- Rides on the tilt shaft of a camera head and carries the pin that works its end switches and meets its end stops.
- Shaft: 28 mm diameter, with a round pocket 5.2 mm wide and 3.5 mm deep that fixes the angle. It lies 9 mm from the housing wall, level with the pin; looking toward the wall, the pin must stand 90° clockwise from it.
- Datum: the inner face of the housing wall. The pin's axis lies 9 mm from it; a bearing carrier stands 1 mm out of it.
- Pin: grooved, 6 × 36 mm. It must reach a radius of 50 mm.
- A plate 5 mm thick lies on the wall, with a 50 mm hole round the shaft.
- An encoder ring, 28 mm bore and 41 mm outside, must be located with its near face 23 mm from the wall.
- The stops act at 32 mm radius and take 14 N·m.
- Dry, greased housing; 100 a year.

Two things need a fixed place on the shaft, the pin and the encoder ring, and one turned piece can set both. Its body is 40 mm across and 12 mm long, centred on the pin, and dips 2 mm into the plate's hole. A 34 mm nose carries on until 23 mm from the wall, and the encoder ring is pushed up against it.

The pin sits in a reamed 6 mm hole through the 6 mm thick body. A stop loads it with 14/0.032 = 440 N, 12 mm outside the body: 5.3 N·m, or about 250 MPa in the pin.

An M5 set screw, 90° round, enters the shaft's pocket and works as a peg. It carries 14/0.014 = 1,000 N, which friction alone might not hold.

Free-cutting steel turns fast and grips the grooved pin firmly. Blackening is enough in a dry housing.

CAD program (CadQuery, mm):

```python
"""Trip ring. z = 0 is at the pin's axis, 9 mm from the housing wall, and z runs away from the wall."""

import cadquery as cq

SEAT_D = 28
READER_LIFT = 18
HEAD_W = 88
HEAD_WALL = 12
SENSOR_T = 5
TRIP_RING = (40, 12)
TRIP_NOSE_D = 34
PIN_D = 6

HEAD_IN = HEAD_W - HEAD_WALL
TRIP_X = HEAD_IN - SENSOR_T - TRIP_RING[1] / 2 + 2
TRIP_NOSE = TRIP_X - (HEAD_IN - SENSOR_T - READER_LIFT)  # the encoder's ring is pushed up to it
TRIP_PIN, TRIP_SET = (TRIP_RING[0] / 2, 0, 0), (0, TRIP_RING[0] / 2, 0)

nose = cq.Workplane("XY").circle(TRIP_NOSE_D / 2).extrude(TRIP_NOSE).faces(">Z").edges().chamfer(0.5)

ring = (
    cq.Workplane("XY", origin=(0, 0, -TRIP_RING[1] / 2))
    .circle(TRIP_RING[0] / 2)
    .extrude(TRIP_RING[1])
    .edges("%CIRCLE")
    .chamfer(0.5)
    .union(nose)
    .faces(">Z")
    .workplane(origin=(0, 0, 0))
    .hole(SEAT_D)
    .edges("%CIRCLE")
    .edges(cq.selectors.RadiusNthSelector(0))
    .chamfer(0.5)
)

ring = ring.cut(cq.Workplane("YZ", origin=TRIP_PIN).circle(PIN_D / 2).extrude(-7.5))
ring = ring.cut(cq.Workplane("XZ", origin=TRIP_SET).circle(5 / 2).extrude(7.5))

result = ring
```
